At this joint a model rocket comes apart in flight. The datum is the front edge of the rear tube, 34.0 mm outside and 33.0 mm in bore; the part must seat on that edge, slide out forwards when gas at 1 bar pushes it, and may reach 30 mm into the tube. Its front end is glued into a slimmer tube, 23.1 mm outside and 22.0 mm in bore, whose rear edge lies 38 mm ahead of the datum. A separate plug with a 31.0 mm spigot, 3 mm long, is cemented into its rear end. The builder takes up the sliding play with tape, 6 mm wide. The nose tip is 362 mm ahead of the datum and gets knocks of 1 N. Gas must not reach the slim tube even if the plug leaks. Mass matters to the gram. 2,000 a year.

Low mass and a smooth sliding fit point to a thin moulded shell, here in HIPS. If it drew along its axis, the sliding shoulder would need draft and would fit closely at one end only. The mould therefore parts through the axis, and a core slides out of the large end. Both shoulders can then be straight outside, while the bore has 0.6 degrees of draft.

The sliding shoulder is 32.8 mm in diameter, 0.2 mm under the bore, and 25 mm long. With the tape at its far end, a 1 N knock at the nose gives 362/21 = 17 N there; half the length would more than double that.

A 1 mm land continues the 34 mm tube before the taper starts. The front shoulder is 21.8 mm in diameter and 13 mm long, and its end is shut by a 0.9 mm floor that stops any leak. The taper's wall is 0.8 mm for most of its length; the shoulder's is 0.85 mm at the rim.

The part in FreeCAD (millimetres):

```python
"""Lower reducer."""

import math
import FreeCAD as App
import Part
from FreeCAD import Vector

SHOULDER_PLAY = 0.2  # on a moulded shoulder in its tube
BODY_D = 34
MIDDLE_D = 23.1
BODY_BORE = 33
MIDDLE_BORE = 22
TAPER_L, TAPER_LAND = 38, 1
WALL, SHOULDER_WALL, FLOOR = 0.8, 0.85, 0.9
DRAFT, INSIDE_R = 0.6, 0.4
SMALL_SHOULDER_L = 13
SLIDE_L = 25  # the shoulder that blows out of the main tube: three quarters of its bore
END_DOME, END_FLAT, NECK_RUN = 1, 3, 1.5  # a reducer's shut small end; the inside's run into that shoulder
BODY_R = BODY_D / 2
SLIDE_D = BODY_BORE - SHOULDER_PLAY
SLOPE = math.tan(math.radians(DRAFT))
MOUTH_R = SLIDE_D / 2 - SHOULDER_WALL
REDUCER_TOP = TAPER_L + SMALL_SHOULDER_L
shoulder_l = SLIDE_L

large, small, top = SLIDE_D / 2, (MIDDLE_BORE - SHOULDER_PLAY) / 2, REDUCER_TOP + END_DOME
taper = (BODY_R - MIDDLE_D / 2) / (TAPER_L - TAPER_LAND)
inner = BODY_R + TAPER_LAND * taper - WALL * math.hypot(1, taper)  # the taper's inside, at z = 0
knee = (inner - MOUTH_R + shoulder_l * SLOPE) / (taper - SLOPE)  # where the drafted bore meets it
run, neck = TAPER_L - NECK_RUN, small - SHOULDER_WALL

room = [Vector(x, 0, z) for x, z in [
    (0, -shoulder_l), (MOUTH_R, -shoulder_l), (inner - knee * taper, knee), (inner - run * taper, run),
    (neck, TAPER_L - WALL / 2), (neck - SMALL_SHOULDER_L * SLOPE, REDUCER_TOP - FLOOR), (0, top - FLOOR),
    (0, -shoulder_l),
]]
edges = []
start = room[0]
for before, corner, after in zip(room, room[1:], room[2:]):
    if corner.x > 1 and corner.z > run - 1:  # the corners at the neck and the shut end are rounded
        u = (before - corner).normalize()
        v = (after - corner).normalize()
        half = u.getAngle(v) / 2
        setback = INSIDE_R / math.tan(half)
        a, b = corner + u * setback, corner + v * setback
        middle = corner + (u + v).normalize() * (INSIDE_R / math.sin(half) - INSIDE_R)
        edges += [Part.LineSegment(start, a).toShape(), Part.Arc(a, middle, b).toShape()]
        start = b
    else:
        edges.append(Part.LineSegment(start, corner).toShape())
        start = corner
edges.append(Part.LineSegment(start, room[-1]).toShape())
inside = Part.Face(Part.Wire(edges)).revolve(Vector(0, 0, 0), Vector(0, 0, 1), 360)

outline = Part.makePolygon([Vector(x, 0, z) for x, z in [
    (0, -shoulder_l), (large, -shoulder_l), (large, 0), (BODY_R, 0), (BODY_R, TAPER_LAND),
    (MIDDLE_D / 2, TAPER_L), (small, TAPER_L), (small, REDUCER_TOP), (END_FLAT / 2, top), (0, top),
    (0, -shoulder_l),
]])
piece = Part.Face(outline).revolve(Vector(0, 0, 0), Vector(0, 0, 1), 360).cut(inside)

result = piece
Part.show(result)
```
